- 25 a year, for the welded, galvanised chassis of a yard robot.
- It holds the rear end of a bearing tube in which the front axle's rocker swings.
- Datum: top of the floor pan, on the centreline.
- Tube: 50 outside, its axis lengthwise and 29 above the floor.
- Two upright plates flank it, inner faces at x ±115. Cable openings in them begin 74 above the floor.
- An actuator's tube passes overhead, its underside 62 above the floor.
- Load: the front wheels push up with 1,700 N, 421 mm ahead of the wall that holds the tube's front end. This bracket stands 123 mm behind that wall.
- Water and molten zinc must be able to run off along the floor.

The tube pivots on the wall ahead, so the bracket is pushed down with 1,700 × 421 / 123 = 5.8 kN. A plate standing on the floor pan takes that straight into the floor and the two side welds.

I cut it by laser from 5 mm S235 and galvanise it with the chassis. It is 230 wide and fills the space between the uprights. The hole is 50.4, which lets the tube slide in before welding.

The top edge is 59 above the floor. That closes the hole with almost 5 mm of steel, stays 3 below the actuator and leaves the cable openings free. Both lower corners are clipped by 15 mm, so that water and zinc pass along the floor instead of standing behind the plate.

The model, in CadQuery:

```python
"""Rocker bracket. Holds the rocker tube's rear end between the inner plates; its clipped corners let the floor drain.
z = 0 is the ground, 53 below the top of the floor pan."""

import cadquery as cq

BASE_Z = 50
PLATE = 5
WALL = 3
FLOOR_Z = BASE_Z + WALL
INNER_X = 115
TUBE_PLAY = 0.4
BEAM = (-335, 82)
ROCKER_TUBE = (50, 4)
BRACKET_TOP = 112


def mirrored(*corners):
    """Corners of one half, followed by their mirror images in x."""
    return [*corners, *[(-x, z) for x, z in corners[::-1]]]


result = (
    cq.Workplane("XZ")
    .polyline(mirrored((INNER_X - 15, FLOOR_Z), (INNER_X, FLOOR_Z + 15), (INNER_X, BRACKET_TOP)))
    .close()
    .moveTo(0, BEAM[1])
    .circle((ROCKER_TUBE[0] + TUBE_PLAY) / 2)
    .extrude(PLATE / 2, both=True)
)
```
